The three main joints of a welding robot each end their travel on two buffers, one per direction. I need one buffer that suits all six places. Each sits on a flat cast seat with room for 34 by 20 mm. A cast face, at some joints a few millimetres shorter, meets it squarely; the two are 24 mm apart when the joint must stop. In normal use the drive may press the buffer with up to 19 kN, and it must spring back. Once in a while a joint overruns at full speed: the buffer then has to absorb 695 J without the castings touching any metal of its fastening, and may be ruined. A fitter replaces it from the struck side with a hex key. Oil mist, dust, 5 to 40 °C. Yearly need: 2,400.

Rubber would be too soft for 19 kN on so small a face, and metal would pass the blow on to the castings. PA6 springs back at moderate stress and flows when overloaded.

The block is 32 by 18 mm and fills the 24 mm gap. One M4 screw holds it, in a 4.5 mm hole under a 7.5 mm counterbore 21 mm deep. That leaves 531 mm² of face, so 19 kN press it with 36 MPa, or a little more where the struck face is shorter.

If the nylon flows at about 90 MPa, it resists with 48 kN. What spreads past the seat or the struck face carries nothing, so the force hardly rises. The screw's head bears 3 mm above the seat and is 4 mm high, so 17 mm can be crushed before anything touches it. That takes 812 J on a full face, and 730 J where the struck face is 3 mm shorter. A counterbore 19 mm deep would leave only 15 mm to crush, which takes 644 J there and misses the 695 J by 51 J. The screw is 8 mm long, so that 5 mm of it enter the casting. The flow stress needs a test.

At 2,400 simple blocks a year, milling from bar needs no mould. The upright corners have a 1 mm radius.

The model, in CadQuery:

```python
"""Stop pad."""

import cadquery as cq

CLEAR = {3: 3.4, 4: 4.5, 5: 5.5, 6: 6.6, 8: 9, 10: 11}

PAD_L, PAD_W, PAD_T, PAD_SEAT = 32, 18, 24, 3

piece = (
    cq.Workplane("XY")
    .box(PAD_L, PAD_W, PAD_T, centered=(True, True, False))
    .edges("|Z")
    .fillet(1)
    .faces(">Z")
    .workplane(origin=(0, 0, PAD_T))
    .cboreHole(CLEAR[4], 7.5, PAD_T - PAD_SEAT)
)

result = piece
```
